- Joins a soft supply tube, 2.5 mm inside and 4 mm outside, to the head of a dental syringe.
- Carries water at 2.75 bar or air at 5.5 bar; the water goes into the patient's mouth.
- Head: M4 hole, tapped 7.7 mm deep and drilled 9 mm deep, in a flat face (the datum).
- Seal: nylon washer 4.1 x 5.5 x 0.5 mm on that face.
- A second barb stands 6.5 mm away, axis to axis.
- Both stand in a round room 14 mm across, whose axis is 4.04 mm from this one. The room ends 20 mm from the face, and its threaded mouth, 13.9 mm clear, must pass over the barbs.
- Fitted and removed with hand tools while the room is off.
- Two per syringe: 10,000 a year.

Water for the mouth suggests the brass of drinking-water fittings, CW617N, which also turns well from bar.

The M4 stud is 7 mm long with a 1.6 mm bore. A relief of 3.1 mm behind the thread lets it screw fully home and still leaves a 0.75 mm wall. Next to the flange a 0.2 mm pilot centres the washer; being shorter than the washer, it never touches the head.

The flange is 5.5 mm across, so it covers the whole washer, and it stays inside the 2.9 mm that the threaded mouth leaves on the outer side. Behind it a 4 mm hexagon takes a nut driver, since a spanner has little room beside the second barb.

Two teeth of 3.2 mm on a 2.5 mm root stretch the tube by 28 percent. The barb ends 10.5 mm from the head's face, well inside the room.

The part in FreeCAD (millimetres):

```python
"""Hose barb. z = 0 is the flange's face, which the washer holds 0.5 mm off the head's face; the stud points to +z, into the head."""

import math

import FreeCAD as App
import Part
from FreeCAD import Vector

GROOVE = 1.3  # width of the relief behind the thread
BARB_THREAD_D = 4
WASHER_D = 5.5
BARB_SHANK, BARB_RELIEF_D, BARB_BORE = 7, 3.1, 1.6
BARB_PILOT = 0.2  # centres the washer and ends short of the head
BARB_FLANGE, BARB_HEX, BARB_HEAD = 0.8, 4, 3  # the flange covers the whole washer; tightened to 0.4 N m with a nut driver
BARB_CREST_D, BARB_ROOT_D, BARB_TOOTH, BARB_NECK = 3.2, 2.5, 2.5, 2  # for supply tube 4 x 2.5
BARB_END = -BARB_HEAD - BARB_NECK - 2 * BARB_TOOTH
BARB_STUD = [(BARB_THREAD_D - 1, BARB_SHANK), (BARB_THREAD_D, BARB_SHANK - 0.5), (BARB_THREAD_D, 0), (WASHER_D, 0), (WASHER_D, -BARB_FLANGE)]
BARB_TAIL = [point for z in (BARB_END, BARB_END + BARB_TOOTH) for point in
             ((BARB_ROOT_D, z), (BARB_CREST_D, z + BARB_TOOTH - 0.8), (BARB_CREST_D, z + BARB_TOOTH - 0.5), (BARB_ROOT_D, z + BARB_TOOTH - 0.5))]
BARB_TAIL += [(BARB_ROOT_D, -BARB_HEAD)]


def half_section(outline):
    """The profile to revolve about z, closed along the axis."""
    points = [(0, outline[0][1]), *outline, (0, outline[-1][1])]
    points.append(points[0])
    return Part.Face(Part.makePolygon([Vector(d / 2, 0, z) for d, z in points]))


def groove(root_d, rim_d, start, width=GROOVE):
    base = Vector(0, 0, start)
    return Part.makeCylinder(rim_d / 2, width, base).cut(Part.makeCylinder(root_d / 2, width, base))


stud = half_section(BARB_STUD).revolve(Vector(0, 0, 0), Vector(0, 0, 1), 360)
hex_r = BARB_HEX / math.cos(math.pi / 6) / 2
corners = [Vector(hex_r * math.cos(i * math.pi / 3), hex_r * math.sin(i * math.pi / 3), 0) for i in range(6)]
head = Part.Face(Part.makePolygon(corners + corners[:1])).extrude(Vector(0, 0, -BARB_HEAD))
tail = half_section(BARB_TAIL).revolve(Vector(0, 0, 0), Vector(0, 0, 1), 360)
bore = Part.makeCylinder(BARB_BORE / 2, BARB_SHANK - BARB_END, Vector(0, 0, BARB_END))

barb = (
    stud.cut(groove(BARB_RELIEF_D, BARB_THREAD_D, BARB_PILOT))
    .fuse(head)
    .fuse(tail)
    .removeSplitter()
    .cut(bore)
)

result = barb
Part.show(result)
```
